A pair of pliers must open by itself after every squeeze. Design the return spring.

- Datum: pliers' pivot; x towards the handles, z = 0 where the two handle plates slide on each other.
- Seats: a 3.8 mm hole in each 2.2 mm plate, at x = 56.2, y = +9.3 (plate above z = 0) and y = -9.3 (plate below). The plates turn 20° apart, which takes the seats from 19 to 38 mm.
- Torque about the pivot: more than 26 Nmm (dry friction) at every angle. Closing the tool should stay easy, below 5 N at x = 55.
- Room between the handles when shut: 9 mm wide from x = 25 to 35, widening to 15 mm at x = 46. The plates are bare round the seats.
- No separate fasteners. The ends must turn freely in their seats.
- Salt water. No oven is available for stress relief.
- 200,000 a year.

The seats double their distance, which suits a torsion coil with long legs better than a compression spring. The coil floats at x = 32, 5 mm across, and two slightly bowed legs run back to the seats.

The wire is 0.7 mm stainless 301, which is strong as drawn. It gives about 1.5 N at the seats when shut, or 1.5 × 56 = 84 Nmm, and about 0.6 N, or 32 Nmm, when open. That beats dry friction, though not by much. To keep this preload, the legs are formed 72° wider than they sit when shut.

With 4.4 turns, the stress at the coil's far side is 32 × 1.5 × 26.5/(π × 0.7³) ≈ 1,180 MPa. Unrelieved wire may settle a little, so the first springs need a test.

Each leg ends in a 3.3 mm coiled plug that turns in its hole. The plug's last turn is wound wider, to 4.0 mm, and off centre. It snaps through and hooks over the far rim. A CNC former makes it all from one wire.

The model, in CadQuery:

```python
"""Spring, as it sits when the pliers are shut. The origin is the middle of the main coil, 31.8 mm from the pivot along x; z = 0 is where the plates slide."""

import math
import cadquery as cq

SEAT, SEAT_D = (56.2, 9.3), 3.8  # for the spring's plug
WIRE, COIL_PITCH = 0.7, 0.75
COIL_R, PLUG_R, BARB_R = 2.15, 1.3, 1.65  # the plug's last turn is coiled wider: it snaps through the seat and hooks over its outer rim
PLUG_ANGLE, BARB_ANGLE = 5 * 360, 220
PLUG_Y = SEAT[1] + SEAT_D / 2 - PLUG_R - WIRE / 2  # the spring holds each plug against that side of its seat
LEG_ROOT_ANGLE, LEG_END_ANGLE, LEG_END_Z = 26, 2, 1.3
COIL_ANGLE = 4.5 * 360 - 2 * LEG_ROOT_ANGLE
LEG_ROOT, LEG_END = math.radians(LEG_ROOT_ANGLE), math.radians(LEG_END_ANGLE)
LEG_R = (PLUG_Y - COIL_R * math.cos(LEG_ROOT) - PLUG_R * math.cos(LEG_END)) / (math.cos(LEG_END) - math.cos(LEG_ROOT))
LEG_BOW = LEG_ROOT_ANGLE - LEG_END_ANGLE
LEG_PITCH = (LEG_END_Z + COIL_PITCH * COIL_ANGLE / 720) * 360 / LEG_BOW
ARM = [(LEG_BOW, LEG_R, LEG_PITCH), (-PLUG_ANGLE, PLUG_R, -COIL_PITCH), (-BARB_ANGLE, BARB_R, -COIL_PITCH)]  # angle, radius, pitch


def spring_points():
    """The wire's centre line from the upper plug's end to the lower plug's."""
    points, heading = [cq.Vector(-COIL_R, 0, 0)], -90
    for angle, r, pitch in [(COIL_ANGLE / 2, COIL_R, -COIL_PITCH), *ARM]:
        steps = round(abs(angle) / 30 + math.radians(abs(angle)) * r / 2)
        turn = angle / steps
        chord = 2 * r * math.sin(math.radians(abs(turn) / 2))
        for _ in range(steps):
            direction = math.radians(heading + turn / 2)
            points.append(
                points[-1]
                + cq.Vector(chord * math.cos(direction), chord * math.sin(direction), pitch * abs(turn) / 360)
            )
            heading += turn
    return [cq.Vector(p.x, -p.y, -p.z) for p in points[:0:-1]] + points


wire, lengths = cq.Edge.makeSpline(spring_points()), 30
cuts = [wire.paramAt(i / lengths) for i in range(lengths + 1)]
path = cq.Wire.assembleEdges([wire.trim(start, end) for start, end in zip(cuts, cuts[1:])])

result = (
    cq.Workplane(cq.Plane(origin=wire.startPoint(), normal=wire.tangentAt(0)))
    .circle(WIRE / 2)
    .sweep(path, transition="transformed")
)
```
